Behind a twin-wheel grinder, the dust hoses from both wheels have to join into one pipe for a shop vacuum. Measured from the middle of the joint, the two hoses end in line with each other, 31 mm to the left and right, in soft cuffs with a 30.6 mm bore, 19 mm deep; the vacuum's hose comes from the rear at a right angle and slips over a 38 mm pipe. The passage must stay at least 20 mm clear for grit and paint flakes, some of them still hot, nothing but the hoses holds the joint, and 20,000 are needed a year.

Hot grit rules out a plastic that keeps burning, so the tee is moulded in flame-retardant ABS V0. Three mouths mean three slides in the tool, which 20,000 a year can carry.

Each arm is 32.3 mm across, so the 30.6 mm cuff has to stretch by 1.7 mm and grips. A collar stops the cuff at 31 mm, and a barb 0.6 mm high near the end keeps it on. The arm ends at 49 mm, 1 short of the cuff's floor.

The outlet widens to 38 mm and offers a 26 mm length for the vacuum's hose. It is 48 mm long from the middle.

The bores taper slightly so that the slides draw. The narrowest place is the outlet's throat, at 24.5 mm. It passes the flakes, but it carries the air of both hoses, which is the price of a compact tee.

The part in OpenSCAD (millimetres):

```openscad
// Dust tee.

$fn = 96;

PORT_D = 32.1;
CUFF_X = 141;
CUFF_L = 20;
HOSE_RUN = 70;
TEE_STOP = CUFF_X - 2 * CUFF_L - HOSE_RUN;
TEE_HALF = TEE_STOP + CUFF_L - 2;
TEE_WALL = 2.2;
OUTLET_D = 38;     // for a 38 mm vacuum hose
OUTLET_L = 48;
eps = 0.01;

// A solid of revolution about X from corners (x, r).
module run(points) {
    rotate([0, 90, 0])
        rotate_extrude()
            polygon([for (p = points) [p.y, p.x]]);
}

// A solid of revolution about Y from corners (r, y).
module outlet(points) {
    rotate([-90, 0, 0])
        rotate_extrude()
            polygon(points);
}

// The two halves of the run, along X, and the outlet, along Y.
module tee_cores() {
    bore = PORT_D / 2 - TEE_WALL - 0.6;
    mouth = bore + TEE_HALF * tan(0.7);
    run([
        [-TEE_HALF - eps, 0], [-TEE_HALF - eps, mouth], [-TEE_HALF, mouth], [0, bore],
        [TEE_HALF, mouth], [TEE_HALF + eps, mouth], [TEE_HALF + eps, 0]
    ]);
    outlet([
        [0, 0], [bore - 1, 0], [bore - 0.7, 17], [OUTLET_D / 2 - TEE_WALL - 0.3, 23],
        [OUTLET_D / 2 - TEE_WALL, OUTLET_L], [OUTLET_D / 2 - TEE_WALL, OUTLET_L + eps],
        [0, OUTLET_L + eps]
    ]);
}

r = PORT_D / 2 + 0.1;
stop = TEE_STOP;
half = [
    [stop - 2, r], [stop - 2, r + 1.5], [stop, r + 1.5], [stop, r], [TEE_HALF - 6, r],
    [TEE_HALF - 5.5, r + 0.6], [TEE_HALF, r - 0.8], [TEE_HALF, 0]
];     // a stop and a barb

difference() {
    union() {
        run(concat([for (i = [len(half) - 1 : -1 : 0]) [-half[i].x, half[i].y]], half));
        outlet([
            [0, 0], [r - 1.2, 0], [r - 1.2, 16], [OUTLET_D / 2, 22],
            [OUTLET_D / 2, OUTLET_L], [0, OUTLET_L]
        ]);
    }
    tee_cores();
}
```
